This weight balances a tonearm and sets its stylus force. Positions are distances behind the pivot at the 20 mN setting.

- Stub it rides on: 11.95 mm diameter from 23 to 41.5 mm, then 10 mm. The larger part has a helical groove, 1.6 mm wide, 10.2 mm root diameter, 6 mm lead.
- A 1.5 mm pin in the weight, at 29.2 mm, follows the groove.
- One turn must change the stylus force by 25 mN, which needs 100 to 110 g. Centre of mass 11 to 13 mm behind the pin.
- Friction from a 10 × 1.5 mm O-ring on the 10 mm part holds the setting.
- A scale ring with a 19.3 mm bore turns on the weight's front from 27.5 to 33 mm, over a 17 × 1.5 mm O-ring at 31.5 mm. There a shallow groove widens the ring's bore to 19.8 mm.
- At most 36 mm across, to clear the deck with the arm raised.
- 3,000 a year.

About 105 g within 36 mm calls for a dense metal. In steel that is about 13 cm³, and free-cutting bar turns quickly, so the whole piece comes off the lathe apart from one cross hole.

The body is 32 mm across and 18 mm long. With the nose and bores it weighs 104 g, its centre of mass 12 mm behind the pin.

The nose is 19.1 mm across and 5.5 mm long, with 0.2 mm of play in the scale ring. Its groove, 17.3 mm at the root, lets the O-ring stand 0.6 mm proud to grip the ring.

The bore is 12 mm over the grooved part of the stub and 11 mm behind it. There an inner groove of 12.4 mm squeezes the 1.5 mm O-ring to 1.2 mm against the stub. The pin is pressed into a 1.48 mm reamed hole through the nose, where the scale ring hides it. Paint is kept off the fits.

The model, in FreeCAD:

```python
"""Counterweight."""

import FreeCAD as App
import Part
from FreeCAD import Vector

BARREL_D = 12
RIDER_D = 1.5
RIDER_Z = 29.2
WEIGHT_D, WEIGHT_Z = 32, (33, 51)
NOSE_D, NOSE_Z, WEIGHT_BORE, WEIGHT_SEAT = 19.1, 27.5, 11, 45
NOSE_GLAND, BORE_GLAND = (17.3, 30.5, 32.5), (12.4, 46, 48)  # O-ring grooves: diameter, from, to


def rod(d, z0, z1):
    """A round feature, d across, from z0 to z1."""
    return Part.makeCylinder(d / 2, z1 - z0, Vector(0, 0, z0))


r, n, (front, rear) = WEIGHT_D / 2, NOSE_D / 2, WEIGHT_Z

body = rod(WEIGHT_D, front, rear)
body = body.makeFillet(1, [e for e in body.Edges if e.isClosed()])
nose_tip = Part.makeCone(n - 0.4, n, 0.8, Vector(0, 0, NOSE_Z))
weight = body.fuse(rod(NOSE_D, NOSE_Z + 0.8, front)).fuse(nose_tip)

nose_groove = rod(WEIGHT_D, *NOSE_GLAND[1:]).cut(rod(*NOSE_GLAND))
rider_hole = Part.makeCylinder((RIDER_D - 0.02) / 2, r, Vector(0, 0, RIDER_Z), Vector(1, 0, 0))

result = (
    weight.cut(nose_groove)
    .cut(rod(WEIGHT_BORE, NOSE_Z, rear))
    .cut(rod(BARREL_D, NOSE_Z, WEIGHT_SEAT))
    .cut(rod(*BORE_GLAND))
    .cut(rider_hole)
)
Part.show(result)
```
